A sprung drive wheel's carrier slides up and down on upright rods between two chassis plates. Design one rod. Heights are in mm from the lower plate's top face.

- Lower plate: 3 thick, with a reamed 7.00 hole. Upper plate: underside at 152, with a 5.5 hole. The rod also ties the plates together with an M5 screw at each end.
- Carrier: two plain bushes, bore 10.04, each 15 long. Its top lies at 54 and moves from 41 to 66.
- A rubber ring, 3 thick, 9.8 bore, 13.6 outside, ends the upward travel and needs a stop above it.
- Coil spring: 14.8 bore, 18 outside, between the carrier's top and a seat at 136.
- Worst case, one wheel carries the whole 34 kg robot: up to 7.6 N m of bending and 170 N of upward thrust on each rod.
- It must be held against turning while its screws are tightened.
- Damp dust from the floor. 480 a year.

One turned piece does four jobs: slide, stop, spring seat and spacer. It starts as 17 mm hexagon bar in stainless 303, which resists damp and turns well.

The running length is ground to 9.98 mm, 0.06 mm under the bushes' bore. At 7.6 N m it sees 7,600 / 98 = 78 MPa, well within the steel's strength.

At 69 mm the rod steps up to 13 mm. That shoulder stops the 3 mm ring when the carrier's top reaches 66, and the thicker body guides the spring's 14.8 mm bore. The top 16 mm stay hexagonal: their underside at 136 holds the spring down, and their flats take a spanner.

A 6.96 mm spigot, 2.5 mm long, centres the foot in the reamed hole without reaching through the plate. Both ends are tapped M5, 13 mm deep.

The model, in FreeCAD:

```python
"""Guide rod. Its spigot stands in a reamed hole; the hexagon holds the spring down and takes a spanner."""

import math

import FreeCAD as App
import Part
from FreeCAD import Vector

WHEEL_D = 170
AXLE_Z = WHEEL_D / 2
BASE_Z = 35
BASE_T = 3
BASE_TOP = BASE_Z + BASE_T
UPPER_Z = 190
END_THREAD = 13
ROD_D = 10
ROD_PLAY = 0.02
GUIDE_BODY_D = 13
GUIDE_AF, GUIDE_HEAD, SPIGOT_D, SPIGOT_L, SPIGOT_PLAY = 17, 16, 7, 2.5, 0.04
GUIDE_L = UPPER_Z - BASE_TOP
BUMP = 12
BUMP_RING = 3
BLOCK_HIGH = 7
GUIDE_SHOULDER = AXLE_Z + BLOCK_HIGH + BUMP + BUMP_RING - BASE_TOP


def turned(*profile):
    """The half section (radius, z) of a round piece, revolved about z."""
    points = [Vector(x, 0, z) for x, z in profile]
    section = Part.Face(Part.makePolygon(points + points[:1]))
    return section.revolve(Vector(0, 0, 0), Vector(0, 0, 1), 360)


def hexagon(af, z):
    radius = af / 2 / math.cos(math.pi / 6)
    points = [Vector(radius * math.cos(i * math.pi / 3), radius * math.sin(i * math.pi / 3), z) for i in range(6)]
    return Part.Face(Part.makePolygon(points + points[:1]))


spigot, r, body = (SPIGOT_D - SPIGOT_PLAY) / 2, (ROD_D - ROD_PLAY) / 2, GUIDE_BODY_D / 2
rod = turned((0, -SPIGOT_L), (spigot - 0.3, -SPIGOT_L), (spigot, 0.3 - SPIGOT_L), (spigot, 0), (r - 0.3, 0), (r, 0.3), (r, GUIDE_SHOULDER), (body, GUIDE_SHOULDER), (body, GUIDE_L), (0, GUIDE_L))
head = hexagon(GUIDE_AF, GUIDE_L).extrude(Vector(0, 0, -GUIDE_HEAD))
rod = rod.fuse(head).removeSplitter()
for z in (GUIDE_L - END_THREAD, -SPIGOT_L):
    rod = rod.cut(Part.makeCylinder(5 / 2, END_THREAD, Vector(0, 0, z)))

result = rod
Part.show(result)
```
